- Carries an optical encoder's hub and its reading board at the back of a servo motor. Datum: underside and axis.
- Motor housing: aluminium, with a 29.98 mm pilot 2 mm high, three M3 screws on radius 29 mm at 60°, 180° and 300°, and a flat 68 mm seat at the bottom of a 71 mm chamber.
- Below, a coupling's tongue sweeps 16 mm across, up to 3.3 mm high.
- Hub: two preloaded bearings 8 x 14 x 4 with flanges 15.6 x 0.8 mm. The flanges face outward, their outer faces at 5.5 and 15 mm.
- Board: 60 mm round. Its face must lie 4.5 mm above the upper flange's outer face, within 0.1 mm, or the detector loses the disc. It must also be located sideways and stay removable.
- A dust ring, 45 mm outside, stands around the 38 mm disc. At 270° it has keys 7 mm across and 1.8 mm long.
- 95 °C. 30,000 a year.

Two relations matter here: both bearings on one line, and the board's height over the upper bearing. I die-cast the shape in A380, which grows with the housing, and machine only the faces that carry these relations.

The bearings share one through bore of 13.99 mm in a 22 mm boss. It is turned in the same chucking as the underside and the 30 mm socket for the pilot. The flanges rest on the boss's ends, at 6.3 and 14.2 mm. Below, a 17 mm mouth clears the tongue by about 0.5 mm.

Five posts, 5.5 mm thick on radius 26.5 mm, carry the board at 19.5 mm. They are faced in one set-up with the boss's top, so only that cut sets the 5.3 mm between them. Three posts are tapped M2.5, and two take 2 mm dowels that locate the board.

A low rim centres the dust ring, and a pocket takes its keys. Heat takes the bearings' light press, and then the preload keeps the flanges seated.

CAD program (CadQuery, mm):

```python
"""Encoder base."""

import math
import cadquery as cq

STOCK = 0.5
DRAFT = 1.5  # outside
CORE_DRAFT = 3  # inside
SMALL_TAP = (2.5, 0.45, 5.3, 6.3)
CLEAR = {2.5: 2.9, 3: 3.4, 4: 4.5, 5: 5.5}
ENCODER_PILOT_D = 30
ENCODER_PILOT_H = 2
BASE_D, BASE_T, BASE_SCREW_R, BASE_SCREW_ANGLE = 67, 4.4, 29, 60
BASE_SOCKET, BASE_RIM_W, BASE_RIM_H = ENCODER_PILOT_H + 0.3, 1.5, 1
BOSS_D, BOSS_MOUTH_D, BOSS_FLOOR, BOSS_TOP = 22, 17, 6.3, 14.2
HUB_BEARING, HUB_BEARING_FLANGE = (8, 14, 4, 9.8), (15.6, 0.8)  # MF148; the flange's diameter and thickness
HUB_SHOULDER_L = 0.5
HUB_FLANGE_T = 1.2
DISC_T = 1
DETECTOR_H = 1.6
OPTICAL_GAP = 0.2
POST_R, POST_D, POST_ANGLE = 26.5, 5.5, 90
POST_TOP = BOSS_TOP + HUB_BEARING_FLANGE[1] + HUB_SHOULDER_L + HUB_FLANGE_T + DISC_T + OPTICAL_GAP + DETECTOR_H
DOWEL_D = 2
DOWEL_L = 6
DOWEL_ANGLES = (30, 150)
DUST_D = 45
DUST_KEY_W = 7
DUST_KEY_L = 1.8
BOARD_T = 1.6


def lean(height, angle):
    return height * math.tan(math.radians(angle))


def polar(radius, angle):
    return radius * math.cos(math.radians(angle)), radius * math.sin(math.radians(angle))


def revolved(*points):
    """A half section revolved about the axis; points are (radius, z)."""
    return cq.Workplane("XZ").polyline(points).close().revolve(360, (0, 0, 0), (0, 1, 0))


def tapped_hole(body, thread, pitch, length, depth):
    return body.cboreHole(thread - pitch, thread, length, depth)


BASE_HOLES = [polar(BASE_SCREW_R, BASE_SCREW_ANGLE + 120 * k) for k in range(3)]
POSTS = [polar(POST_R, POST_ANGLE + 120 * k) for k in range(3)]
DOWELS = [polar(POST_R, angle) for angle in DOWEL_ANGLES]
DOWEL_DEPTH = DOWEL_L - BOARD_T
BASE_INSIDE = [(ENCODER_PILOT_D / 2 + 0.31, 0), (ENCODER_PILOT_D / 2 + 0.01, 0.3), (ENCODER_PILOT_D / 2 + 0.01, BASE_SOCKET), (BOSS_MOUTH_D / 2, BASE_SOCKET), (BOSS_MOUTH_D / 2, BOSS_FLOOR),
               (HUB_BEARING[1] / 2 + 0.2, BOSS_FLOOR), (HUB_BEARING[1] / 2 - 0.005, BOSS_FLOOR + 0.2), (HUB_BEARING[1] / 2 - 0.005, BOSS_TOP - 0.2), (HUB_BEARING[1] / 2 + 0.2, BOSS_TOP)]


def base_casting():
    """The encoder base as it leaves the die, which parts at its underside."""
    socket_r, mouth_r, bore_r, top = ENCODER_PILOT_D / 2 - STOCK, BOSS_MOUTH_D / 2 - STOCK, HUB_BEARING[1] / 2 - STOCK, BOSS_TOP + STOCK
    socket, floor, rim_r = BASE_SOCKET - STOCK, BOSS_FLOOR - STOCK, DUST_D / 2 + 0.1
    body = revolved((0, -STOCK), (BASE_D / 2, -STOCK), (BASE_D / 2 - lean(BASE_T + STOCK, CORE_DRAFT), BASE_T),
                    (BOSS_D / 2 + lean(top - BASE_T, DRAFT), BASE_T), (BOSS_D / 2, top), (0, top))
    rim = revolved((rim_r, BASE_T), (rim_r + 0.2, BASE_T + BASE_RIM_H), (rim_r + BASE_RIM_W, BASE_T + BASE_RIM_H), (rim_r + BASE_RIM_W + 0.2, BASE_T))  # pilots the dust ring
    post_h = POST_TOP + STOCK - BASE_T
    posts = (
        cq.Workplane("XY", origin=(0, 0, BASE_T))
        .pushPoints(POSTS + DOWELS)
        .circle(POST_D / 2 + lean(post_h, DRAFT))
        .extrude(post_h, taper=DRAFT)
    )
    core = revolved((0, -STOCK), (socket_r + 0.2, -STOCK), (socket_r, socket), (mouth_r + 0.2, socket), (mouth_r - 0.1, floor), (bore_r - lean(top - floor, CORE_DRAFT) + 0.2, floor),
                    (bore_r + 0.2, top), (0, top))
    key = (
        cq.Workplane("XY", origin=(0, -DUST_D / 2 + 1, BASE_T - DUST_KEY_L - 0.2))
        .placeSketch(cq.Sketch().rect(DUST_KEY_W, 2.6).vertices().fillet(0.5))  # for the dust ring's keys
        .extrude(DUST_KEY_L + 0.2 + BASE_RIM_H + 1, taper=-5)
    )
    return body.union(rim).union(posts).cut(core).cut(key)


machining = revolved((0, -2), (BASE_D, -2), (BASE_D, 0), *BASE_INSIDE, (BOSS_D / 2 + 1, BOSS_TOP), (BOSS_D / 2 + 1, POST_TOP), (BASE_D, POST_TOP), (BASE_D, POST_TOP + 2), (0, POST_TOP + 2))

base = (
    base_casting()
    .cut(machining)
    .copyWorkplane(cq.Workplane("XY", origin=(0, 0, POST_TOP)))
    .pushPoints(BASE_HOLES)
    .hole(CLEAR[3])
)
base = tapped_hole(base.pushPoints(POSTS), *SMALL_TAP)
base = base.pushPoints(DOWELS).cboreHole(DOWEL_D - 0.2, DOWEL_D, DOWEL_DEPTH, DOWEL_DEPTH + 1)

result = base
```
